Design the valve that makes the cleaner walk: a flexible passage that fast water closes and outside suction reopens, about six times a second, 13 million times a season. The owner replaces it by hand.

Heights are from the lower face of the chamber's nose. The nose bore is 35 mm up to 9.5 mm, then opens to 36.8 mm. The valve enters from below, and everything above its mouth must pass that bore. It must seal there and not be sucked or pushed out.

At the top it fits a rigid pipe, 28 mm outside, whose end stands at 128 mm. The pipe has a bead of 29 mm, 2 to 6 mm above its end, and a stop of 30.8 mm, 16 mm above it. A ring, 31.6 mm bore, 34.6 mm outside and 4.8 mm high, slides down over the joint last.

Flow is 6,000 litres an hour of chlorinated water with leaf pieces up to 8 mm. 60,000 a year.

Thirteen million bends a season decide most of this shape. It is one silicone tube, 150 mm long, flattened in the middle to a lens 32 mm wide and 12 mm open. An 8 mm leaf passes. At about 270 mm² the water runs at 6 m/s, and its pressure falls by some 19 kPa, which should draw in walls of 2.2 mm.

The folds are moulded almost as tight as they lie when shut, with a radius of 1.2 mm and a wall of 1.5 mm, so closing strains them little. I estimate 10 to 17%, to be tested. The mould has separate jaws for the folds, which keeps flash off them. Five short ribs stiffen each wall near the outlet.

The mouth flange, 40 mm, stops on the nose. Two ribs behind it seal in the bore and a third catches where the bore opens.

The upper cuff has a groove for the pipe's bead. The ring sits in an outside groove and squeezes the cuff by 16%, so it can't spread off the bead.

The model, in CadQuery:

```python
"""Diaphragm. The valve. Fast flow shuts its waist; suction in the chamber, and its own spring, open it again.

z runs up from the lower face of the mouth flange, 6 mm below the lower face of the chamber's nose."""

import cadquery as cq

LEAD_IN = 0.5
NOSE_BORE_R = 17.5
MOUTH_FLANGE_R, MOUTH_FLANGE_H, INLET_R, INLET_L = 20, 6, 12.5, 20
SEAL_RIBS, SEAL_RIB_PITCH, SEAL_RIB_R, SEAL_SQUEEZE = 3, 4, 1.3, 0.8  # two seal, squeezed 14%; the third is a barb
CUFF_SQUEEZE = 0.35  # 16% of the wall between the pipe and the retaining ring
DIAPHRAGM_L, DIAPHRAGM_WALL, FOLD_WALL, OUTLET_L, OUTLET_R = 150, 2.2, 1.5, 18, 17.2
THROAT_Z, THROAT_W, THROAT_GAP = 93, 32, 12  # it passes leaf pieces of 8 mm, and itself passes the chamber's nose
FOLD_R = 1.2  # the folds are moulded as tight as they lie when shut, so that shutting strains them little
ROUND_END = (INLET_R, INLET_R - 0.5, 9, DIAPHRAGM_WALL)  # half width, half gap, radius and wall of the folds
WAIST = [(INLET_L - 2, *ROUND_END), (44, 14, 10, 6, 2), (69, 15.4, 7.2, 2.2, 1.6), (THROAT_Z, THROAT_W / 2, THROAT_GAP / 2, FOLD_R, FOLD_WALL),
         (113, 15, 8, 3.5, 1.8), (DIAPHRAGM_L - OUTLET_L + 1, *ROUND_END)]  # the same, at each z
STIFFENERS, STIFFENER_PITCH, STIFFENER_T, STIFFENER_Z, STIFFENER_Y = 5, 5, 2.4, 100, 11
KEEPER_Z, KEEPER_H, KEEPER_BORE_R, KEEPER_LIP = 141, 5, 15.8, 0.5  # the retaining ring
INNER_R = 14
INNER_GRIP = 16
BEAD_Z = 2
BEAD_H = 0.5
BEAD_L = 4
RIDGE_R = 15.4
AXIS = (0, 0, 0), (0, 1, 0)  # the z axis, as seen on the XZ plane


def outline(corners):
    """A face through corners (u, v) or (u, v, radius)."""
    points = [c[:2] for c in corners]
    sketch = cq.Sketch().polygon(points + points[:1])
    for u, v, radius in (c for c in corners if len(c) > 2):
        sketch = sketch.reset().vertices(cq.selectors.NearestToPointSelector((u, v, 0))).fillet(radius)
    return sketch.reset()


def section(corners):
    """Half the section of a round piece: corners (radius, z)."""
    return cq.Workplane("XZ").placeSketch(outline(corners))


def lens(z, half_width, half_gap, fold):
    """Two shallow arcs that meet in two tight folds."""
    centre = half_width - fold
    crown = (centre**2 + half_gap**2 - fold**2) / (2 * (half_gap - fold))
    x, y = centre * crown / (crown - fold), fold * (crown - half_gap) / (crown - fold)
    return (
        cq.Workplane("XY", origin=(0, 0, z))
        .moveTo(x, -y)
        .threePointArc((half_width, 0), (x, y))
        .threePointArc((0, half_gap), (-x, y))
        .threePointArc((-half_width, 0), (-x, -y))
        .threePointArc((0, -half_gap), (x, -y))
        .close()
        .val()
    )


def waist(share):
    """The diaphragm's flattened middle: its passage and a share of its wall, which is thinner in the folds."""
    wires = [
        lens(z, half_width + share * fold_wall, half_gap + share * DIAPHRAGM_WALL, fold + share * fold_wall)
        for z, half_width, half_gap, fold, fold_wall in WAIST
    ]
    return cq.Workplane(obj=cq.Solid.makeLoft(wires))


def pipe_bead(radius, z):
    """The bead on the inner pipe whose end stands at z, and its groove in the diaphragm: radius, z."""
    crest, back = radius + BEAD_H, z + BEAD_Z + BEAD_L
    return [(radius, z + BEAD_Z), (crest, back - 1), (crest, back), (radius, back)]


outlet, pipe, seat = DIAPHRAGM_L - OUTLET_L, DIAPHRAGM_L - INNER_GRIP, NOSE_BORE_R + SEAL_SQUEEZE - SEAL_RIB_R
mouth = [(0, 0), (MOUTH_FLANGE_R - 2.5, 0), (MOUTH_FLANGE_R, MOUTH_FLANGE_H / 2, 1), (MOUTH_FLANGE_R, MOUTH_FLANGE_H),
         (seat, MOUTH_FLANGE_H), (seat, INLET_L + 1, 1), (0, INLET_L + 1)]
mouth_bore = [(0, 0), (INLET_R + 1.5, 0), (INLET_R + 0.3, 1.5), (INLET_R + 0.3, INLET_L - 2), (INLET_R - 1, INLET_L - 1), (0, INLET_L - 1)]
cuff = [(0, outlet), (OUTLET_R, outlet, 1), (OUTLET_R, KEEPER_Z), (KEEPER_BORE_R, KEEPER_Z), (KEEPER_BORE_R, KEEPER_Z + KEEPER_H),
        (KEEPER_BORE_R + KEEPER_LIP, KEEPER_Z + KEEPER_H), (KEEPER_BORE_R + KEEPER_LIP, KEEPER_Z + KEEPER_H + 1), (RIDGE_R, DIAPHRAGM_L), (0, DIAPHRAGM_L)]
grip = INNER_R - CUFF_SQUEEZE
cuff_bore = [(0, outlet), (INLET_R - 1, outlet), (INLET_R + 0.5, outlet + 1), (INLET_R + 0.5, pipe), (grip, pipe), *pipe_bead(grip, pipe),
             (grip, DIAPHRAGM_L - 1), (INNER_R + LEAD_IN, DIAPHRAGM_L), (0, DIAPHRAGM_L)]

rib = [(STIFFENER_Z, -STIFFENER_Y, 3), (outlet + 0.5, -OUTLET_R), (outlet + 0.5, OUTLET_R), (STIFFENER_Z, STIFFENER_Y, 3)]
stiffeners = cq.Workplane("XY")
for k in range(STIFFENERS):
    plane = cq.Plane(origin=((k - (STIFFENERS - 1) / 2) * STIFFENER_PITCH, 0, 0), xDir=(0, 0, 1), normal=(1, 0, 0))
    stiffeners = stiffeners.union(cq.Workplane(plane).placeSketch(outline(rib)).extrude(STIFFENER_T / 2, both=True))
stiffeners = stiffeners.intersect(cq.Workplane("XY").circle(OUTLET_R - 0.6).extrude(DIAPHRAGM_L))

seal_ribs = (
    cq.Workplane("XZ")
    .pushPoints([(seat - 0.2, MOUTH_FLANGE_H + SEAL_RIB_PITCH * (k + 1) - 0.5) for k in range(SEAL_RIBS)])
    .circle(SEAL_RIB_R + 0.2)
    .revolve(360, *AXIS)
)

diaphragm = (
    waist(1)
    .union(section(mouth).revolve(360, *AXIS))
    .union(seal_ribs)
    .union(section(cuff).revolve(360, *AXIS))
    .union(stiffeners)
    .cut(waist(0))
    .cut(section(mouth_bore).revolve(360, *AXIS))
    .cut(section(cuff_bore).revolve(360, *AXIS))
)

result = diaphragm
```
